Each arm of a folding drone has a hinge that one person must lock and free by hand, outdoors in salt air. Along the arm from the two faces that butt, in mm outward: the inboard half carries an M45 × 1.5 male thread from −36 to −25, then is 43 across up to the faces; the outboard half is 43 across to 3.5, tapers at 45° to 40, and runs on at 40 to a stop ring at 56, with an O-ring standing slightly proud at 8. Locked, the part we need holds the faces together with 1.1 kN from 8 N m of hand torque; freed, it stays on the outboard half and leaves the hinge uncovered. In flight the rotor lifts the arm with up to 75 N, 410 mm beyond the faces. We build 360 arms a year.

A union nut does all of this in one piece. It screws on to the inboard thread, and an internal 45° lip bears on the outboard cone and pulls the faces together. I turn it from 6061 bar, mill the grips and have it anodised against the salt air. Its thread and cone must be kept greased: at a friction of 0.13, 8 N m / (0.24 mm + 0.13 × 55 mm) gives the 1.1 kN, where 0.24 mm is the pitch over 2π and 55 mm the friction levers of thread and cone together. Dry, at 0.2, it gives only 0.7 kN.

It is 48 mm long, from −36 to 12. Slid out to the stop ring it travels 44 mm, so its inner end lies 8 mm beyond the faces and the hinge is free. The thread runs 3 mm further than its mate, so the cone seats before the thread runs out. The bore is 43.4 mm and the lip 40.2 mm, so it slides freely, and in the locked place the lip drags on the O-ring and doesn't turn loose.

Twelve flutes 1 mm deep and a notched 52 mm rim give the hand its grip. The flutes stop 4 mm short of the thread. They leave 1.3 mm of wall. The weakest section is at the thread's root, 45 mm inside and 48 mm outside, where 1.1 kN makes about 5 MPa. The rotor's full lift bends the joint by 31 N m, of which 1.1 kN balances only 23 N m about the faces' upper edge. The sleeve holds the rest by stretching, and the faces part by less than 0.01 mm underneath. Even if it bore all 31 N m, this section would see about 17 MPa in all, and 6061-T6 yields at about 240 MPa.

CAD program (CadQuery, mm):

```python
"""Lock sleeve."""

import cadquery as cq

LOCK_THREAD, LOCK_PITCH, LOCK_THREAD_X0, LOCK_THREAD_X1 = 45, 1.5, -36, -25
NOSE_D = 43
CONE_X = 3.5
SLEEVE_START = LOCK_THREAD_X0
SLEEVE_END = 12
SLEEVE_D, SLEEVE_BORE, SLEEVE_LIP_D, SLEEVE_EDGE, SLEEVE_RIM_D, SLEEVE_RIM_X = 48, 43.4, 40.2, 3, 52, -27
FLUTES, FLUTE_D, FLUTE_DEEP, FLUTE_L, LUG_DEEP = 12, 8, 1, 30, 1.5
SLEEVE_THREAD_X1 = LOCK_THREAD_X1 + 2 * LOCK_PITCH  # the sleeve's thread runs on past the inboard half's, so that the cone seats before the thread ends


def lathe_x(profile):
    """A piece that is turned about x, from (x, diameter) pairs."""
    return cq.Workplane("XY").polyline([(x, d / 2) for x, d in profile]).close().revolve(360, (0, 0, 0), (1, 0, 0))


def cone_x(d):
    """Where the outboard half's 45 degree cone has this diameter."""
    return CONE_X + (NOSE_D - d) / 2


SLEEVE_RIM = [(SLEEVE_START, SLEEVE_RIM_D - 1), (SLEEVE_START + 0.5, SLEEVE_RIM_D), (SLEEVE_RIM_X - 1, SLEEVE_RIM_D), (SLEEVE_RIM_X, SLEEVE_RIM_D - 2), (SLEEVE_RIM_X, SLEEVE_D)]
SLEEVE_LIP = [(SLEEVE_END, SLEEVE_LIP_D + 0.6), (SLEEVE_END - 0.3, SLEEVE_LIP_D), (cone_x(SLEEVE_LIP_D), SLEEVE_LIP_D), (cone_x(SLEEVE_BORE), SLEEVE_BORE)]
FLUTE_R, LUG_R = SLEEVE_D / 2 + FLUTE_D / 2 - FLUTE_DEEP, SLEEVE_RIM_D / 2 + FLUTE_D / 2 - LUG_DEEP

part = lathe_x([*SLEEVE_RIM, (SLEEVE_END, SLEEVE_D), *SLEEVE_LIP, (SLEEVE_THREAD_X1, SLEEVE_BORE), (SLEEVE_THREAD_X1, LOCK_THREAD), (SLEEVE_START, LOCK_THREAD)])
part = part.faces(">X").edges(cq.selectors.RadiusNthSelector(-1)).fillet(SLEEVE_EDGE)
for radius, start, length in ((FLUTE_R, SLEEVE_END, FLUTE_L), (LUG_R, SLEEVE_RIM_X, SLEEVE_RIM_X - SLEEVE_START)):
    flutes = (
        cq.Workplane("YZ")
        .workplane(offset=start)
        .polarArray(radius, 0, 360, FLUTES)
        .circle(FLUTE_D / 2)
        .extrude(-length)
    )
    part = part.cut(flutes)

result = part
```
